The firewall closes the rear of an unmanned aircraft's pod and carries its pusher motor. Positions are from the propeller's axis, seen from behind.

- Motor: four pillars on a 76 mm square, M5 screws, each with a metal bush 8 mm across. Thrust up to 190 N, torque 6.9 N m.
- Pod shell: 233 mm wide inside, from 130.5 mm below the axis to the wing's underside 90 mm above it.
- Floor: 4 mm thick, underside 108 mm below; its two tongues, 30 mm wide, enter at 50 mm each side.
- Speed controller and capacitors: 2.9 mm tapping screws at 49 mm each side, 82 and 24 mm below.
- Cowl: 6 mm dowels at 88 mm each side, 45 mm above; M4 nuts with 5.5 mm barrels at 88 mm each side, 75 mm below.
- A supply plug of 32 x 16 mm must pass near the top, and a thin signal lead at the side.
- 100 a year.

Everything at the pod's rear meets on this one flat piece, so I cut it by laser from 9 mm plywood, with all its holes in one setting. Thrust is only 190 / 4 = 48 N a pillar. The screws' clamping force is the harder load, since it would crush the wood. The motor holes are therefore 8.1 mm, for bushes as long as the plate is thick.

The outline follows the shell with a thin glue gap, and the top edge follows the wing. Two slots, 30.2 mm wide and 4.2 mm high, take the floor's tongues. That leaves 0.1 mm for glue on every side of a tongue; slots 6.5 mm high would leave 2.4 mm open above each 4 mm tongue, too much for a glued joint.

The supply plug passes through a 44 x 36 mm window, 30 mm above the axis and between the upper motor screws. Two upright slots of 34 x 76 mm stand outside the motor's square; one takes the signal lead. The controller's screws get 2 mm pilot holes, the cowl's dowels 6.1 mm.

CAD program (CadQuery, mm):

```python
"""Firewall, seen from ahead: x runs to the aircraft's left and y up from the ground, so the propeller's axis is at x = 0, y = 400."""

import math
import cadquery as cq

BEDDING = 0.6  # room over the outside of a skin, which is bent over a form and not moulded
CENTRE_CHORD = 394
CENTRE_THICK, CENTRE_CAMBER = 0.13, 0.04  # shares of the chord
CENTRE_EDGE = 1.2  # half the trailing edge's thickness, at the root
WING_Z = 492
POD = [(-400, 118, 532, 268, 358, 11, 5.5), (-300, 121, 532, 262, 358, 11, 5.5), (-150, 123, 532, 257, 358, 11, 5.5), (-60, 124, 532, 254, 358, 11, 5.5),
       (0, 125, 526, 252, 358, 6.5, 5.3), (60, 127, 521, 250, 358, 3.8, 5), (150, 128, 520, 247, 358, 2.9, 4.8), (300, 129, 520, 244, 354, 2.8, 4.4),
       (420, 125, 518, 240, 348, 2.7, 3.9), (520, 114, 505, 238, 341, 2.55, 3.4), (600, 96, 478, 242, 336, 2.4, 2.9), (660, 73, 441, 255, 332, 2.25, 2.5),
       (700, 47, 399, 275, 330, 2.1, 2.2), (722, 26, 366, 296, 329, 2, 2), (733, 0, 328, 328, 328, 2, 2)]
REAR, NOSE = POD[0][0], POD[-1][0]
POD_WALL = 1.5
POD_GLUE = 0.18
POD_DRAFT = 0.03  # sides, top and belly lean in from their middles
FIREWALL_T = 9
FLOOR_Z = 292
BOARD_T = 4
TAB_Y = 50
TAB_W = 30
COWL_OPENING_Z = 400
COWL_DOWELS = [(88, 445), (-88, 445)]
COWL_SCREWS = [(88, 325), (-88, 325)]
THRUST_Z = COWL_OPENING_Z
MOTOR_HOLES = 76
FIREWALL_BUSH_D = 8
ESC_Z = 318
ESC_SCREWS = 98
CAPACITOR_EARS_Z = 376
LEAD_WINDOW, LEAD_WINDOW_Z = (44, 36), 430  # the supply's plug passes through the firewall


def grid(along, wide):
    return [(i * along / 2, j * wide / 2) for i in (1, -1) for j in (1, -1)]


def smooth(knots, values, u):
    """A curve through the values that never overshoots them."""
    rates = [(b - a) / (v - t) for a, b, t, v in zip(values, values[1:], knots, knots[1:])]
    slopes = [rates[0], *(2 * p * q / (p + q) if p * q > 0 else 0 for p, q in zip(rates, rates[1:])), rates[-1]]
    k = min(max(sum(knot <= u for knot in knots) - 1, 0), len(rates) - 1)
    h = knots[k + 1] - knots[k]
    t = (u - knots[k]) / h
    return (1 + 2 * t) * (1 - t) ** 2 * values[k] + t * (1 - t) ** 2 * h * slopes[k] + t * t * (3 - 2 * t) * values[k + 1] + t * t * (t - 1) * h * slopes[k + 1]


def squarish(turn, fullness):
    c, s = math.cos(turn), math.sin(turn)
    r = (abs(c) ** fullness + abs(s) ** fullness) ** (-1 / fullness)
    return r * c, r * s


def foil_z(x, side):
    t = -x / CENTRE_CHORD
    u = math.sqrt(t)
    half = 5 * CENTRE_THICK * (0.2969 * u - 0.126 * t - 0.3516 * t ** 2 + 0.2843 * t ** 3 - 0.1036 * t ** 4)  # NACA four-digit section
    mean = CENTRE_CAMBER * (1 - ((t - 0.4) / (0.4 if t < 0.4 else 0.6)) ** 2)
    return (mean + side * (half + t * CENTRE_EDGE / CENTRE_CHORD)) * CENTRE_CHORD


def pod_row(x):
    knots = [-math.sqrt(NOSE - row[0]) for row in POD]
    return [smooth(knots, [row[i] for row in POD], -math.sqrt(NOSE - x)) for i in range(1, 7)]


def pod_point(x, turn, inset=0.0):
    """turn: 0 on the left side's widest line, a quarter turn on top."""
    if inset:
        along = pod_point(x + 0.01, turn) - pod_point(x - 0.01, turn)
        around = pod_point(x, turn + 0.001) - pod_point(x, turn - 0.001)
        return pod_point(x, turn) + along.cross(around).normalized() * inset
    half, top, bottom, mid, above, below = pod_row(x)
    high, fullness = (top - mid, above) if math.sin(turn) > 0 else (mid - bottom, below)
    u, v = squarish(turn, fullness)
    return cq.Vector(x, half * u * (1 - POD_DRAFT * (math.hypot(v, 0.1) - 0.1)), mid + high * v * (1 - POD_DRAFT * (math.hypot(u, 0.1) - 0.1)))


def pod_body(inset=0.0):
    """From a little behind the firewall to the nose; the sections crowd toward the tip."""
    wires, count, rear = [], 56, REAR - 12
    for k in range(count):
        root = 0.3 + (math.sqrt(NOSE - rear) - 0.3) * (1 - k / (count - 1))
        ring = [pod_point(NOSE - root * root, (j / 48 - 0.125) * math.tau, inset) for j in range(48)]
        if k in (0, count - 1):
            end = ring[0].x if k else rear - inset
            ring = [cq.Vector(end, q.y, q.z) for q in ring]
        edge = cq.Edge.makeSpline(ring, periodic=True, parameters=list(range(len(ring) + 1)))
        wires.append(cq.Wire.assembleEdges([edge]))
    return cq.Solid.makeLoft(wires)


def saddle_z(x):
    return WING_Z + foil_z(max(x, -CENTRE_CHORD), -1) - BEDDING


def frame_outline(x, top):
    """The pod's section up to a height, on the x-y plane."""
    corners = [cq.Vector(x, y, z) for y, z in ((-300, 0), (300, 0), (300, top), (-300, top))]
    sheet = cq.Face.makeFromWires(cq.Wire.makePolygon(corners, close=True))
    section = pod_body(POD_WALL + POD_GLUE).intersect(sheet).Faces()[0]
    crosswise = cq.Plane(origin=(x, 0, 0), xDir=(0, 1, 0), normal=(1, 0, 0))  # a frame in the pod
    return section.moved(cq.Location(crosswise).inverse)


MOTOR_SCREWS = [(y, THRUST_Z + z) for y, z in grid(MOTOR_HOLES, MOTOR_HOLES)]
ESC_PILOTS = [(j * ESC_SCREWS / 2, z) for j in (1, -1) for z in (ESC_Z, CAPACITOR_EARS_Z)]

# half the thickness each side of z = 0
outline = frame_outline(REAR, saddle_z(REAR + FIREWALL_T)).moved(cq.Location(cq.Vector(0, 0, -FIREWALL_T / 2)))
blank = cq.Workplane(obj=cq.Solid.extrudeLinear(outline, cq.Vector(0, 0, FIREWALL_T)))

window = (
    cq.Workplane("XY", origin=(0, LEAD_WINDOW_Z, 0))
    .box(*LEAD_WINDOW, 2 * FIREWALL_T)
    .edges("|Z")
    .fillet(8)
)

openings = (
    cq.Workplane("XY")
    .pushPoints([(TAB_Y, FLOOR_Z + BOARD_T / 2), (-TAB_Y, FLOOR_Z + BOARD_T / 2)])
    .rect(TAB_W + 0.2, BOARD_T + 0.2)
    .pushPoints([(82, 385), (-82, 385)])
    .slot2D(76, 34, 90)
)
for spots, diameter in ((MOTOR_SCREWS, FIREWALL_BUSH_D + 0.1), (COWL_SCREWS, 5.5), (COWL_DOWELS, 6.1), (ESC_PILOTS, 2)):
    openings = openings.pushPoints(spots).circle(diameter / 2)
openings = openings.extrude(FIREWALL_T, both=True)

result = blank.cut(window).cut(openings)
```
